We need the elastic link that pulls an instrument's lid onto its gasket. It joins two 3 mm cross pins, both 6 mm in front of the lid's face. The upper one is fixed. The lower one sits in a hand lever, 19 mm below it when latched, 18 mm when released and 21.5 mm at most. The pull should be 35 N latched and change by 14 N per mm, and the link must stay taut when released.

Room, from the lid's face and the upper pin: 14.5 mm wide at that pin, up to 4.5 mm above it; from 1 mm below it, 17.2 mm between two guides that reach 9.5 mm forward. In front of the guides, and at least 3 mm below the pin, it may be 21.5 mm wide. A cover lies 13.3 mm forward. The lever's front wall starts 2.5 mm below the lower pin, 11.7 mm forward, and swings outward 23° about that pin. Wiped with 70% ethanol; 300 a year.

The pull sets the length: 35 N at 14 N/mm is 2.5 mm of stretch, so the eyes are moulded 16.5 mm apart for pins at 19 mm. Released, 1.5 mm of stretch remains, or 21 N, and the lever doesn't rattle.

EPDM stands ethanol, and a simple compression mould is affordable at 300 a year. The core is 14 mm wide and solid along the line of the pins. At full stretch the load is 5 x 14 = 70 N; the lower eye has about 100 mm² beside its hole, so it sees 0.7 MPa. The rate depends on the rubber batch and has to be tested.

In front of the guides the link widens to a strap 20.5 mm wide and 3 mm thick, which fills the gap between the lever's sides. At its lower end the front steps back from 13 to 11.5 mm. Without that step, the lever's front wall would strike the rubber as it swings up.

The model, in build123d:

```python
"""Latch link. The rubber strap, 14 N/mm along the line of its pins, with its eyes closer than they are. Its foot tucks behind the lever.

The lid's face is y = 0, with -y forward; z = 0 lies 35 mm below the upper pin. Drawn unstretched, each eye 1.25 mm inside its pin's latched place."""

from build123d import *

LINK_W = 20.5
LINK_H = 13
LINK_TUCK = 11.5
STRAP_T = 3
NECK_W = 14
LATCH_CHIN = 32
LEVER_NOTCH = 13.5
ANCHOR = (-6, 35)
PIVOT = (-6, 16)
LATCH_R = 1.5
EYE_D = 8
PIN_D = 3
PRELOAD = 1.25


def circles(places, d):
    """Round holes in the open sketch."""
    with Locations(*places):
        Circle(d / 2, mode=Mode.SUBTRACT)


top, low, foot = ANCHOR[1] - PRELOAD, PIVOT[1] + PRELOAD, LEVER_NOTCH + PRELOAD
face, back, chin = [(-LINK_H, low + 3), (-LINK_TUCK, low), (-LINK_TUCK, foot)], STRAP_T - LINK_H, LATCH_CHIN - LATCH_R
with BuildPart() as link:
    with BuildSketch(Plane.YZ):  # core and eyes
        with Locations((PIVOT[0], (top + low) / 2)):
            SlotCenterToCenter(top - low, EYE_D, rotation=90)
        Polygon(*face, (PIVOT[0], foot), (ANCHOR[0], top), (-LINK_H, top), align=None)
        circles([(ANCHOR[0], top), (PIVOT[0], low)], PIN_D)
    extrude(amount=NECK_W / 2, both=True)
    with BuildSketch(Plane.YZ):
        Polygon(*face, (back, foot), (back, chin), (-LINK_H, chin), align=None)
    extrude(amount=LINK_W / 2, both=True)

result = link.part
```
